A foam-filled tyre is pressed onto a robot's wheel from one side, and something removable has to keep it from walking off again. The wheel's barrel ends in a flat face, 152 mm inside and about 166 outside, with eight M4 threads, 12 mm deep, on a 160 mm circle. Before fitting, the tyre's bead stands 4 mm proud of that face and is to be squeezed level with it; the bead's contact reaches out to 180 mm diameter. A steering joint passes 16 mm from the outer side, and the end of the king bolt stands only 3 mm from it, reaching out to a radius of 77 mm. That side is to stay free of projections, and a 140 mm opening must stay clear. Cornering pushes the tyre sideways with about 210 N. Outdoor use; 800 a year, four to a robot.

Everything here lies in one plane, so a flat ring is enough. I laser-cut it from 4.76 mm aluminium plate, with no tooling for 800 a year.

The outside is 180 mm, to cover the whole bead. The ring overhangs the barrel by about 7 mm there, short enough for the plate to stay stiff while the screws draw the bead down by 4 mm.

Eight countersunk holes on the 160 mm circle put the M4 heads flush, as that side has to stay free of projections. A head's seat is 9 mm across and reaches in to a diameter of 151 mm. A bore equal to the barrel's 152 would break into it, so I make the bore 146. That leaves 2.5 mm of metal inside each seat and still clears the 140 mm opening. Cornering's 210 N comes in at the ground, so I let the nearest screw take it all. The squeezed bead pushes harder: at an assumed 1 N/mm² on the 3900 mm² outside the barrel it gives 3.9 kN, or 490 N a screw. Both act 6.4 mm outside the screws, while the ring heels on the barrel's inner edge 4 mm inside them; that lever turns 700 N into 1.8 kN. A countersunk M4 in A2-70 stainless carries about 3 kN. The ring is powder-coated.

CAD program (CadQuery, mm):

```python
"""Rim flange."""

import cadquery as cq

PLATE = 4.76
CLEAR = {3: 3.4, 4: 4.5, 5: 5.5, 6: 6.6, 8: 9, 10: 11}  # clearance holes, ISO 273
RIM_R = 84
RIM_LIP = 90
RIM_WALL = 8
RIM_SCREWS = 8


def countersunk(size, spots):
    """Holes for ISO 10642 heads, flush with the plane."""
    head = 1.12 * size
    return spots.cskHole(CLEAR[size], 2 * head, 90)


flange = (
    cq.Workplane("XY")
    .circle(RIM_LIP)
    .circle(RIM_R - RIM_WALL - 3)
    .extrude(PLATE)
)

FLANGE_SCREWS = (
    flange.faces(">Z")
    .workplane(origin=(0, 0, PLATE))
    .polarArray(RIM_R - RIM_WALL / 2, 0, 360, RIM_SCREWS)
)
flange = countersunk(4, FLANGE_SCREWS)

result = flange
```
